A potentiometer has to be held upright in a plastic housing, at a fixed distance from the gear that drives it. Design its support.

Datum: the potentiometer's axis, at the height of two housing posts. The posts are 6.5 mm round, at (0, ±15), cored for 2.9 mm tapping screws.

The potentiometer hangs below: body 16.5 mm across, an M7 bush rising 7 mm, a nut 10 mm across flats and 2.5 thick, and a tab 2.4 x 0.9 mm at (0, -7.8) that rises 1.5 mm and must stop the body from turning. Above, a torsion spring's lowest coil begins at height 2.35. Its 0.5 mm wire end points down at (-0.8, 6.6) to height 0.2 and needs an anchor on its +x side.

Torque on the body is at most 52 N mm, and the gear pushes sideways with about 6 N. Yearly need: 3,000.

Everything sits at one level, so a flat plate is enough. It is 2 mm thick, which stays just under the spring's coil at 2.35 mm and leaves enough of the 7 mm bush for the nut.

The plate measures 16 x 40 mm with rounded corners, and reaches 5 mm past each screw. Moulded in polycarbonate, it gets all its holes from the tool, so their positions repeat from piece to piece.

- A 7.3 mm hole takes the bush.
- A 3 mm round hole takes the tab. It is simpler to core than a slot, and the tab's 2.6 mm diagonal fits.
- Two 3.2 mm holes take the screws, with little play, because they set the gears' centre distance.
- A 1 mm hole anchors the spring. Its centre is at x -1.05, so the wire rests on the +x side.

The model, in CadQuery:

```python
"""Sensor carrier. The origin is on the driving gear's axis; the potentiometer's axis, at the posts' height, is at (-31.5, 0, 37)."""

import cadquery as cq


def pairs(*points):
    return [(x, side * y) for x, y in points for side in (-1, 1)]


DRAFT = 1
BIAS_WIRE = 0.5
BIAS_R = 6.6
HOOK_R = 0.8
SENSOR_MODULE = 1
WHEEL_TEETH = 45
PINION_TEETH = 18
SENSOR_X, CARRIER_Z, CARRIER_T, SENSOR_TAB = -SENSOR_MODULE * (WHEEL_TEETH + PINION_TEETH) / 2, 37, 2, 7.8
CARRIER_SCREWS = pairs((SENSOR_X, 15))

HOOK_X = HOOK_R + BIAS_WIRE / 2  # the wire bears on the +x side of its hole

outline = cq.Sketch().rect(16, 40).vertices().fillet(5)

carrier = (
    cq.Workplane("XY", origin=(SENSOR_X, 0, CARRIER_Z))
    .placeSketch(outline)
    .extrude(CARRIER_T, taper=DRAFT)
    .faces(">Z")
    .workplane(origin=(0, 0, 0))
    .pushPoints([(SENSOR_X, 0)])
    .hole(7.3)
    .pushPoints([(SENSOR_X, -SENSOR_TAB)])
    .hole(3)
    .pushPoints(CARRIER_SCREWS)
    .hole(3.2)
    .pushPoints([(SENSOR_X - HOOK_X, BIAS_R)])
    .hole(2 * BIAS_WIRE)
)

result = carrier
```
